Under each of the drone's six motors is a round housing with a signal lamp on the circuit board inside. The lamp shines out through a notch in the housing's wall, and this part closes the notch and spreads the light.

Take the housing's axis and its open lower rim as datum. The wall is 36 mm in outer radius and 34 mm inside at the rim, drafted 1°. The notch starts at the rim, 11 mm wide, rises 15 mm and narrows by 1° a side. The board's edge lies at 31 mm radius, between 3.4 and 5 mm above the rim. A flat floor closes the rim; the lip that it raises inside the wall leaves a gap 15 mm wide for this part.

The part must sit flush outside, must not fall out through the notch, and must let no lamp show as a bright dot. It sees sun, vibration and -10 to 40 °C. Yearly need: 18,000.

A single moulding in opal polycarbonate does both jobs: it scatters the lamp's light through about 4 mm of thickness and stands up to knocks.

The body follows the notch with the same 1° taper, but with 0.1 mm of play on each side and at the top: it is 10.8 mm wide at the rim and 14.9 mm high. A body of the notch's exact size may jam: only 0.05 mm too wide, it stops 0.05 / (2 × tan 1°) = 1.4 mm short, and stands out below the rim, where it keeps the floor from closing. The flange lies behind the gaps that the play leaves. Its outer face is curved to 35.9 mm radius and lies within about 0.1 mm of the housing's.

Behind the wall a flat flange, 14 mm wide and 1.2 mm thick, stops it from passing outward, and gives the glue its area. The flange's front lies 32.9 mm from the axis. At the notch's top its two edges come within 0.1 mm of the curved wall; at the rim, where the draft widens the housing, they stand 0.3 mm off it. Beside the notch the gap grows to 0.6 mm, so the glue must be a kind that fills it. The flange's back is at 31.7 mm, which leaves 0.7 mm to the circuit board. The flange runs the full height, so the mould parts at it and needs no slide.

CAD program (build123d, mm):

```python
"""Lens. Fills the notch in the wall of the housing (the pod); its flange lies behind the wall.

z runs up the housing's axis, from 10 mm above its rim; x runs outward through the notch.
"""

from math import radians, tan
from build123d import *

DRAFT = 1
POD_R = 36
POD_TOP = 12
POD_RIM = -10
POD_WALL = 2
LENS_HALF, LENS_TOP = 5.5, 5  # the notch
LENS_PLAY = 0.1  # on each side of the body and at its top: without it the taper may jam


def lean(height, angle=DRAFT):
    return height * tan(radians(angle))


def box(plane, x0, x1, y0, y1, corner=0):
    with BuildSketch(plane) as sketch:
        with Locations(((x0 + x1) / 2, (y0 + y1) / 2)):
            RectangleRounded(abs(x1 - x0), abs(y1 - y0), corner) if corner else Rectangle(abs(x1 - x0), abs(y1 - y0))
    return sketch.sketch


def outline(plane, points, corner=0):
    with BuildSketch(plane) as sketch:
        with BuildLine():
            Polyline(*points, close=True)
        make_face()
        if corner:
            fillet(sketch.vertices(), corner)
    return sketch.sketch


def across(x):
    return Plane.YZ.offset(x)


room_r = POD_R - POD_WALL - lean(LENS_TOP - POD_RIM)
half, body_top = LENS_HALF - LENS_PLAY, LENS_TOP - LENS_PLAY
top = half - lean(body_top - POD_RIM)
with BuildPart() as lens:
    extrude(outline(across(room_r - 1), [(-half, POD_RIM), (half, POD_RIM), (top, body_top), (-top, body_top)]), 4)
    Cylinder(POD_R - 0.1, 4 * POD_TOP, mode=Mode.INTERSECT)
    extrude(box(across(room_r - 0.8), -LENS_HALF - 1.5, LENS_HALF + 1.5, POD_RIM, LENS_TOP), -1.2)

result = lens.part
```
